The motor's middle housing holds the stator and gets rid of its heat, about 130 W in 40 °C air with no fan. Datum is its front face; it is 111 mm long between two 90 mm square neighbours, seen here from the rear. The front one has a 74 mm spigot, the rear one a 76 mm spigot, both 7 mm long, each with a 3 mm dowel 12 right and 40.5 below the axis. Four M4 tie screws run through on a 91 mm circle. M5 screws, 25 mm long with their 8.5 mm heads, stand at the front on a 110 mm circle and must come out with this housing in place. The stack, 76.1 x 38.15, starts at 22 and pushes round with 5.1 N m; a 3 mm dowel on the left at 41 keys it. On top at 95: a 28 mm square receptacle, M3 at 22.6 pitch, 17 mm lead hole. Left: M4 earth stud at 82, and a nameplate at 55 with 2 mm rivets at 75 x 25. 600 a year.

The section is the same all along, so I extrude it in 6063, with cooling grooves and the four tie-screw ports already in it. Six grooves a side, 4 mm wide and 5 to 7 mm deep, add about 270 mm to a 350 mm outline. They leave about 4 mm of wall over the stack. Even so, this housing can't shed the 130 W by itself: at 90 °C, 50 K above the air, its 0.62 x 0.111 m of skin gives off only about 35 W, at some 10 W/m²K. All 130 W would take 0.26 m², an outline of 2.3 m, nearly four times this one, and a 90 mm square has no room for that. So no shape of this housing meets the need, and I put the choice to the lead engineer. Either the motor is rated only when bolted to a metal machine frame that draws off the other 95 W or so through the front neighbour. Over the same 50 K that way may have no more than 0.53 K/W from here to the air, frame and bare metal joints included, and the 98 mm of aluminium ahead of this housing, some 3000 mm² at 167 W/mK, takes 0.2 of it. Or the continuous load comes down until the loss is about 35 W; without a proven way out, that is the limit.

The bore is finished in one chucking: 74 mm in front, 76 mm from 22 back, so the stack stops on a shoulder. The stack's 0.1 mm of grip eases by about 0.06 mm when hot, hence the dowel hole through the left wall.

The front corners are milled back for 34 mm, longer than the M5 screws with their heads, so these can be drawn out. A rounded bead of metal stays over each tie screw. Inside, a small flat gives the earth lug bare metal to lie on; outside, its stud is countersunk under the nameplate.

The model, in build123d:

```python
"""Motor housing."""

import math
from build123d import *

FRAME, CORNER = 90, 3
HALF, CORNER_REACH = FRAME / 2, (FRAME - CORNER) / math.sqrt(2)
WIDE_LEAD_IN = ("chamfer", 1)
PITCH = {2.5: 0.45, 3: 0.5, 4: 0.7, 5: 0.8, 8: 1.25, 10: 1.5, 35: 1.5}
TAP_DRILL = {2.5: 2.05, 3: 2.5, 4: 3.3, 5: 4.2, 8: 6.8, 10: 8.5}
DOWEL_D = 3
DOWEL_HOLE = 3.2
DOWEL_ROOM = 4
FLANGE_T = 8
MOTOR_L = 111
FLANGE_AT = 90
MOTOR_AT = FLANGE_AT + FLANGE_T
MOUNT_PCD = 100
FLANGE_SCREW_PCD = 110
GROOVE_W, GROOVES, GROOVE_R, RIB_R = 4, ((19.5, 7), (27.5, 7), (35.5, 5)), 1, 0.5  # each groove's offset and depth
RELIEF_L, RELIEF_BEVEL, BEAD_R, FLUTE_R = 34, 4, 5, 4.2
RELIEF_EDGE = GROOVES[-1][0] - GROOVE_W / 2
TIE_PCD = 91
TIE_PORT_D = 6
MOTOR_RAW_BORE, MOTOR_BORE = 72, 74
EARTH_AT, EARTH_STUD, EARTH_SINK_D, EARTH_FLAT, EARTH_FLAT_W, EARTH_CUTTER = 180, (4, 16), 9.2, 38.4, 10, 20  # a sealed stud under the nameplate, and a bare flat inside
STATOR_D = 76
STACK_AT = 120
STACK_DOWEL_AT = 139
MOTOR_INSIDE = [(STATOR_D, MOTOR_L, WIDE_LEAD_IN), (STATOR_D, STACK_AT - MOTOR_AT), (MOTOR_BORE, STACK_AT - MOTOR_AT), (MOTOR_BORE, 0, WIDE_LEAD_IN)]
STACK_RELIEF = (STATOR_D + 0.6, 2)  # undercut at the stator's shoulder
MOTOR_DOWEL = (12, -40.5)
COVER_SCREW_PCD = 66
POWER_PITCH = 22.6
POWER_AT = 193
POWER_SCREW = (3, 12)
SOCKET_TAP_DEPTH = 6
POWER_HOLE_D = 17
NAMEPLATE_AT = 153
RIVET_PITCH = (75, 25)
RIVET_D = 2
RIVET_HOLE_DEPTH = 5.5


def polar(radius, angle):
    return radius * math.cos(math.radians(angle)), radius * math.sin(math.radians(angle))


def bolt_circle(pcd, count=4, start=45):
    return [polar(pcd / 2, start + 360 * k / count) for k in range(count)]


def corners(width, height):
    return [(i * width / 2, j * height / 2) for i, j in ((1, 1), (-1, 1), (-1, -1), (1, -1))]


MOUNT_HOLES, FLANGE_HOLES, TIE_HOLES, COVER_HOLES = map(bolt_circle, (MOUNT_PCD, FLANGE_SCREW_PCD, TIE_PCD, COVER_SCREW_PCD))
POWER_HOLES = corners(POWER_PITCH, POWER_PITCH)
RIVET_HOLES = corners(*RIVET_PITCH)


def facing_rear(z):
    return Plane.XY.offset(z)


def facing_front(z):
    return Plane((0, 0, z), x_dir=(-1, 0, 0), z_dir=(0, 0, -1))


def facing_out(angle, radius, z):
    """A side face; its x runs along the main axis."""
    return Plane((*polar(radius, angle), z), x_dir=(0, 0, 1), z_dir=(*polar(1, angle), 0))


def from_front(point):
    return -point[0], point[1]


def half_section(profile):
    """The half section of a turned piece, with its edges broken."""
    with BuildSketch(Plane.XZ) as section:
        Polygon(*[(d / 2, z) for d, z, *_ in profile], align=None)
        for d, z, (kind, size) in (corner for corner in profile if len(corner) == 3):
            vertex = section.vertices().sort_by_distance((d / 2, z, 0))[0]
            (chamfer if kind == "chamfer" else fillet)(vertex, size)
    return section.sketch


def bore_section(profile):
    """The room of a through bore, from its rear mouth to its front one."""
    (rear_d, rear, *_), (front_d, front, *_) = profile[0], profile[-1]
    return half_section([(0, rear + 1), (rear_d + 3, rear + 1), (rear_d + 3, rear), *profile, (front_d + 3, front), (front_d + 3, front - 1), (0, front - 1)])


def ring_section(inside, outside, width, start=0, *edge):
    return half_section([(inside, start, *edge), (outside, start, *edge), (outside, start + width, *edge), (inside, start + width, *edge)])


def frame_section():
    with BuildSketch() as section:
        Rectangle(FRAME, FRAME)
        chamfer(section.vertices(), CORNER)
    return section.sketch


def drilled_depth(thread, depth):
    return depth + 2 * PITCH[thread]


def tapped_holes(face, points, thread, depth):
    with Locations(face), Locations(*points):
        Hole(thread / 2, depth)
        Hole(TAP_DRILL[thread] / 2, drilled_depth(thread, depth))


def plain_holes(face, points, diameter, depth):
    with Locations(face), Locations(*points):
        Cylinder(diameter / 2, depth, align=(Align.CENTER, Align.CENTER, Align.MAX), mode=Mode.SUBTRACT)


def ribbed_section():
    with BuildSketch() as section:
        add(frame_section())
        Circle(MOTOR_RAW_BORE / 2, mode=Mode.SUBTRACT)
        with Locations(*TIE_HOLES):
            Circle(TIE_PORT_D / 2, mode=Mode.SUBTRACT)
        for offset, depth in GROOVES:
            with PolarLocations(HALF, 4), Locations((0, offset), (0, -offset)):
                RectangleRounded(2 * depth, GROOVE_W, GROOVE_R, mode=Mode.SUBTRACT)
        fillet([v for v in section.vertices() if max(abs(v.X), abs(v.Y)) > HALF - 0.01 and min(abs(v.X), abs(v.Y)) < HALF - CORNER - 1], RIB_R)
    return section.sketch


def relief_root():
    """The root of a corner relief: where a flute leaves the rib's flank, where it meets the bead over the tie screw, and their mirror images."""
    centre = TIE_HOLES[0][0]
    rise = RELIEF_EDGE + FLUTE_R - centre
    run = math.sqrt((BEAD_R + FLUTE_R) ** 2 - rise ** 2)
    share = BEAD_R / (BEAD_R + FLUTE_R)
    flank, bead = (centre + run, RELIEF_EDGE), (centre + share * run, centre + share * rise)
    return flank, bead, bead[::-1], flank[::-1]


a, b, c, d = relief_root()
with BuildPart() as relief:
    with BuildSketch():
        with BuildLine():
            RadiusArc(a, b, FLUTE_R)
            RadiusArc(b, c, -BEAD_R)
            RadiusArc(c, d, FLUTE_R)
            Polyline(d, (RELIEF_EDGE, FRAME), (FRAME, RELIEF_EDGE), a)
        make_face()
    extrude(amount=RELIEF_L, dir=(0, 0, 1))
    with BuildSketch(Plane.XZ.rotated((0, 0, 45))):
        Polygon((CORNER_REACH - RELIEF_BEVEL, RELIEF_L), (CORNER_REACH + 1, RELIEF_L), (CORNER_REACH + 1, RELIEF_L + RELIEF_BEVEL + 1), align=None)
    extrude(amount=3 * CORNER, both=True)
with BuildPart() as housing:
    extrude(ribbed_section(), MOTOR_L)
    revolve(bore_section(MOTOR_INSIDE), mode=Mode.SUBTRACT)
    revolve(ring_section(MOTOR_BORE, *STACK_RELIEF, STACK_AT - MOTOR_AT), mode=Mode.SUBTRACT)
    with PolarLocations(0, 4):
        add(relief.part, mode=Mode.SUBTRACT)
    top = facing_out(90, HALF, POWER_AT - MOTOR_AT)
    plain_holes(top, [(0, 0)], POWER_HOLE_D, HALF / 2)
    tapped_holes(top, POWER_HOLES, POWER_SCREW[0], SOCKET_TAP_DEPTH)
    plain_holes(facing_out(180, HALF, NAMEPLATE_AT - MOTOR_AT), RIVET_HOLES, RIVET_D, RIVET_HOLE_DEPTH)
    with BuildSketch(facing_rear(EARTH_AT - MOTOR_AT)), Locations((EARTH_CUTTER / 2 - EARTH_FLAT, 0)):
        SlotCenterToCenter(EARTH_FLAT_W, EARTH_CUTTER, rotation=90)
    extrude(amount=EARTH_FLAT_W / 2, both=True, mode=Mode.SUBTRACT)
    with Locations(facing_out(180, HALF, EARTH_AT - MOTOR_AT)):
        CounterSinkHole(EARTH_STUD[0] / 2, EARTH_SINK_D / 2, HALF / 2, counter_sink_angle=90)
    plain_holes(facing_out(180, HALF, STACK_DOWEL_AT - MOTOR_AT), [(0, 0)], DOWEL_D, HALF / 2)
    plain_holes(facing_front(0), [from_front(MOTOR_DOWEL)], DOWEL_HOLE, DOWEL_ROOM)
    plain_holes(facing_rear(MOTOR_L), [MOTOR_DOWEL], DOWEL_HOLE, DOWEL_ROOM)

result = housing.part
```
